- Insulating base of a 600 V, 60 A three-pole switch. Bus-side metal lies behind it, load-side metal in front.
- Datum: middle plug's axis, on the front plane where two earthed rails bear. Sizes are (across, up), mm.
- M4 rail screws: (±81, -30), (±81, 21). Side walls 181 apart.
- Plug tubes behind, 33.8 across: (0, 0), (±61, -6.5). They need side support.
- Poles at 0 and ±49.5. In each: two M4 strap screws 9.5 apart at 28 up; an M5 fuse-clip screw at -29.5; a live blade, 10 x 2.5, passing through at 16.5; a load blade at -6.5.
- Moving chambers 15 wide, with columns 32 wide, come down over the blades to 7 in front.
- A fibre shield, 1.5 thick and notched for the chambers, roofs the live side 50 in front. Two 3.5 mm tapping screws hold it, at (±24.75, 37).
- Surface distance: 25.4 to earthed metal, 50.8 between clips. No finger may reach the live blades.
- Plug-in push 300 N. 2,000 a year.

Beside arcs and hot joints I want a thermoset, and BMC compression-moulds with ribs and walls in one shot. Everything draws straight out, front or back, with 1° of draft on the main walls.

The deck is 8 mm thick, stiffened behind by ribs that stand 21 mm above it. The 300 N push at mid-span gives about 19 MPa on 60 mm of net deck, even without the ribs. Holes at the current joints take steel sleeves, so the plastic isn't in the clamp.

Sockets 20 mm deep support the tubes and are open above for the straps. In front, walls 50 mm high part the poles. The short way between clips is round the walls' lower ends, so these run on past the deck and have fins beneath, for about 54 mm by estimate. Collars round the rail screws lengthen the path to earth.

A cross wall between the blades is stepped to the chambers' outline: 4 mm high under them, 26 beside them and 50 beyond the columns.

The part in build123d (millimetres):

```python
"""Line base. The face on the rails is z = 0: ribs and tube sockets above it, the cells of the switch below."""

from math import radians, tan
from build123d import *

FIX_X = 81
LINE_FIX_Z = (237, 288)
PITCH = 49.5
POLES = (-PITCH, 0, PITCH)
BASE_W, BASE_H, DECK, FENCE, DRAFT = 179, 29, 8, 50, 1
LINE_Z = 267
TUBE_X, TUBE_DROP = 61, 6.5
TUBES = ((-TUBE_X, -TUBE_DROP), (0, 0), (TUBE_X, -TUBE_DROP))
TUBE_D = 33.8
TUBE_DRAFT = 0.5
TUBE_HOLE, SOCKET_H = 12, 20
BAR_W = 20
PAD_Z, PAD_PITCH = 295, 9.5  # the two screws of each line contact
LINE_CLIP_Z = 237.5
SHIELD_Z = 304
SWITCH_Z = 272
BLADE_W = 10
BLADE_PITCH = 23
CHAMBER_T = 7.5
COLUMN_T = 16
SLEEVE = {4: (4.3, 6), 5: (5.3, 8)}  # steel spacers: the current joints are clamped through them, not through the moulding
ON_FLOOR = (Align.CENTER, Align.CENTER, Align.MIN)
HANGING = (Align.CENTER, Align.CENTER, Align.MAX)


def bent(points, t, r=None):
    """Section of sheet along a centre line; r lists the inside radii if they aren't t."""
    with BuildSketch() as section:
        with BuildLine():
            FilletPolyline(*points, radius=[each + t / 2 for each in r] if r else 1.5 * t)
        trace(line_width=t)
    return section.sketch


def both_sides(half):
    """The points of a right half, followed by their mirror images."""
    return [*half, *[(-x, y) for x, y in reversed(half)]]


def outline(points, r=0):
    """A polygon with rounded corners."""
    with BuildSketch() as shape:
        Polygon(*points, align=None)
        if r:
            fillet(shape.vertices(), r)
    return shape.sketch


def sunk(plan, z, depth, angle=DRAFT):
    """A plan extruded down from z, narrowing by the draft."""
    with BuildPart() as prism:
        extrude(plan.sketch, depth, taper=angle)
    return prism.part.mirror(Plane.XY.offset(z / 2))


half, clip, pad, switch = BASE_W / 2, LINE_CLIP_Z - LINE_Z, PAD_Z - LINE_Z, SWITCH_Z - LINE_Z
bore, boss, posts = TUBE_D / 2 + 0.2, (-30.5, -16.5), both_sides([(PITCH / 2, SHIELD_Z - LINE_Z)])
fixings, outer, tip = both_sides([(FIX_X, z - LINE_Z) for z in LINE_FIX_Z]), 144.5, -54.5
with BuildPart() as base:
    with BuildSketch():
        add(outline(both_sides([(12, -40.5), (12, -43), (28, -43), (28, -40.5), (half, -40.5), (half, 35), (75, 35), (75, 44.5)])))
    extrude(amount=BASE_H, taper=DRAFT)
    with BuildSketch(mode=Mode.PRIVATE) as bays:
        add(outline(both_sides([(half - 2.5, -36), (half - 2.5, 31), (71, 31), (71, 40.5)]), 2))
        add(bent([(33.5, 42), (33.5, 2), (40, -12), (40, -38)], 3), mode=Mode.SUBTRACT)
        add(bent([(-33.5, 42), (-33.5, -12), (-37.5, -17), (-37.5, -38)], 3), mode=Mode.SUBTRACT)
        with Locations(boss):
            Circle(9.5, mode=Mode.SUBTRACT)
            Rectangle(15, 12, align=(Align.CENTER, Align.MAX), mode=Mode.SUBTRACT)
            Circle(7)
    add(sunk(bays, BASE_H, BASE_H - DECK), mode=Mode.SUBTRACT)
    with BuildSketch(Plane.XY.offset(DECK)):  # sockets that take a side blow on the tubes, open for the straps
        with Locations(*TUBES):
            Circle(22.5)
            Circle(TUBE_D / 2 - 0.5, mode=Mode.SUBTRACT)
        with Locations(*[(x, y - 20) for x, y in TUBES]):
            Rectangle(46, 20, mode=Mode.SUBTRACT)
        with Locations((0, 16), *both_sides([(TUBE_X - 2, 10), (TUBE_X - 10, 10)])):
            Rectangle(28, 18, mode=Mode.SUBTRACT)
    extrude(amount=SOCKET_H, taper=DRAFT)
    with Locations(*[(x, y, DECK) for x, y in TUBES]):
        Cone(bore, bore + SOCKET_H * tan(radians(TUBE_DRAFT)), SOCKET_H, align=ON_FLOOR, mode=Mode.SUBTRACT)
        Cylinder(TUBE_HOLE / 2, 3, align=HANGING, mode=Mode.SUBTRACT)  # room for the plug screw's head
    with BuildSketch(Plane.XY.offset(DECK)):  # collars and fins, for 25.4 of creepage to the earthed screws and rails
        with Locations(*fixings):
            Circle(8)
            Circle(5.25, mode=Mode.SUBTRACT)
    with BuildSketch():
        with Locations((0, -44)), GridLocations(outer, 0, 2, 1):
            Rectangle(4.5, 12)
    extrude(amount=8, taper=DRAFT)
    with BuildSketch(mode=Mode.PRIVATE) as walls:  # round the poles
        with Locations((0, 44)):
            Rectangle(outer, 4.5, align=(Align.CENTER, Align.MAX))
            with Locations(*both_sides([(PITCH / 2, 0), (outer / 2, 0)])):
                Rectangle(4.5, 94, align=(Align.CENTER, Align.MAX))
        with Locations(*posts):
            Rectangle(11, 11)
        with GridLocations(PITCH, 0, 2, 1):
            Rectangle(4.5, -tip, align=(Align.CENTER, Align.MAX))
    add(sunk(walls, 0, FENCE))
    for x in (-PITCH / 2, PITCH / 2):  # fins under their ends, for 50.8 of creepage between the fuse clips
        for z, width, length in ((0, 4.5, -40 - tip), (27, 3.6, 2)):
            with BuildSketch(Plane.XY.offset(z)), Locations((x, -40)):
                Rectangle(width, length, align=(Align.CENTER, Align.MAX))
        loft(ruled=True)
    for y, length, height, sides in ((clip - 1, 17, 7, (-1, 1)), (clip + 10, 9, 33, (1,))):
        with BuildSketch(mode=Mode.PRIVATE) as guides:  # for the clips, and an end stop for each fuse
            with Locations(*[(x + side * (BAR_W + 3.9) / 2, y) for x in POLES for side in sides]):
                Rectangle(3.5, length)
        add(sunk(guides, 0, height))
    for gap, height in ((0, 4), (2 * CHAMBER_T + 3, 26), (2 * COLUMN_T + 2, FENCE)):
        with BuildSketch(mode=Mode.PRIVATE) as guard:  # stepped round the chambers, it keeps fingers from the line side
            with Locations((0, switch)):
                Rectangle(outer, 4.5)
                if gap:
                    with GridLocations(PITCH, 0, 3, 1):
                        Rectangle(gap, 5, mode=Mode.SUBTRACT)
        add(sunk(guard, 0, height))
    with BuildSketch(mode=Mode.PRIVATE) as holes:
        with Locations(*[(x, clip) for x in POLES]):
            Circle(SLEEVE[5][1] / 2 + 0.15)
        with Locations(*[(x, pad) for x in POLES]), GridLocations(PAD_PITCH, 0, 2, 1):
            Circle(SLEEVE[4][1] / 2 + 0.15)
        with Locations(*fixings):
            Circle(4.9 / 2)
        with Locations(*[(x - 1.2, switch + BLADE_PITCH / 2) for x in POLES]):
            Rectangle(5.8, BLADE_W + 0.8)
    add(sunk(holes, DECK, DECK, DRAFT / 2), mode=Mode.SUBTRACT)
    with Locations(*[(x, y, -FENCE) for x, y in posts]):
        Cylinder(2.8 / 2, 10, align=ON_FLOOR, mode=Mode.SUBTRACT)

result = base.part
```
